- Needed: 500 a year, to trim stray light where a spectrophotometer beam leaves a cuvette holder.
- It lies on the holder's flat back face, 20 wide and 35 high. Datum: middle of that face's bottom edge, Z up.
- The face has a light slot 5 wide and 24 high, centred at Z 15, and M2.5 threads 5 deep at X ±7.5, Z 18.5. The screws are 6 long, with heads 5 mm across and 2.1 high.
- The beam is 2 wide and 6 tall, centred at Z 8.5, 15 or 20. The holder itself may sit about 0.3 mm off the beam's line.
- Room: 6 mm behind the face, screw heads included. Below the face the surface continues flush to Z −8.5, where a ledge sticks out.
- No load beyond handling. Wiped with ethanol; must not reflect.

With no load to carry, this can be flat 5052 sheet, laser cut and black anodised. It is 2 mm thick, because 5052 sheet is stocked at 2 mm, not 1.9. That leaves 4 mm of each screw in the block, and plate and heads together take 4.1 of the 6 mm behind the face.

The aperture is 4 × 24 mm. That gives the beam 1 mm each side, enough for the holder's 0.3 mm error and the plate's own play, and its edges stand 0.5 mm inside the block's slot, so the plate sets the opening's width.

The screw holes are 2.7 mm, a close fit that keeps the aperture centred. Only 1.15 mm of metal lies between each hole and the plate's edge, so they are drilled, not burnt.

The outline is 20 × 39.5 mm, reaching 4.5 mm below the face and clear of the ledge. The corners are rounded, 2.5 mm at the top and 1 mm at the bottom.

The part in FreeCAD (millimetres):

```python
"""Aperture plate, drawn flat: Y here is the brief's Z, and the thickness runs along Z."""

import FreeCAD as App
import Part
from FreeCAD import Vector

BLOCK_W = 20
BLOCK_H = 35
SLOT_L = 24
SLOT_Z = 15
PLATE_T, PLATE_DROP, PLATE_TOP_R, PLATE_LOW_R = 2, 4.5, 2.5, 1
PLATE_SCREW_X, PLATE_SCREW_Z, PLATE_CLEAR = 7.5, 18.5, 2.7  # close holes centre the aperture
APERTURE_W = 4  # trims stray light, clear of the beam
PLATE_HOLES = [(side * PLATE_SCREW_X, PLATE_SCREW_Z) for side in (-1, 1)]

blank = Part.makeBox(BLOCK_W, BLOCK_H + PLATE_DROP, PLATE_T, Vector(-BLOCK_W / 2, -PLATE_DROP, 0))
top_corners = [e for e in blank.Edges if e.BoundBox.ZLength > PLATE_T / 2 and e.CenterOfMass.y > 0]
blank = blank.makeFillet(PLATE_TOP_R, top_corners)
low_corners = [e for e in blank.Edges if e.BoundBox.ZLength > PLATE_T / 2 and e.CenterOfMass.y < 0]
blank = blank.makeFillet(PLATE_LOW_R, low_corners)

r = APERTURE_W / 2
low = SLOT_Z - SLOT_L / 2
high = SLOT_Z + SLOT_L / 2
slot_wire = Part.Wire([
    Part.LineSegment(Vector(r, low + r, 0), Vector(r, high - r, 0)).toShape(),
    Part.Arc(Vector(r, high - r, 0), Vector(0, high, 0), Vector(-r, high - r, 0)).toShape(),
    Part.LineSegment(Vector(-r, high - r, 0), Vector(-r, low + r, 0)).toShape(),
    Part.Arc(Vector(-r, low + r, 0), Vector(0, low, 0), Vector(r, low + r, 0)).toShape(),
])
slot = Part.Face(slot_wire).extrude(Vector(0, 0, PLATE_T))

holes = [Part.makeCylinder(PLATE_CLEAR / 2, PLATE_T, Vector(x, y, 0)) for x, y in PLATE_HOLES]

plate = blank.cut([slot] + holes)

result = plate
Part.show(result)
```
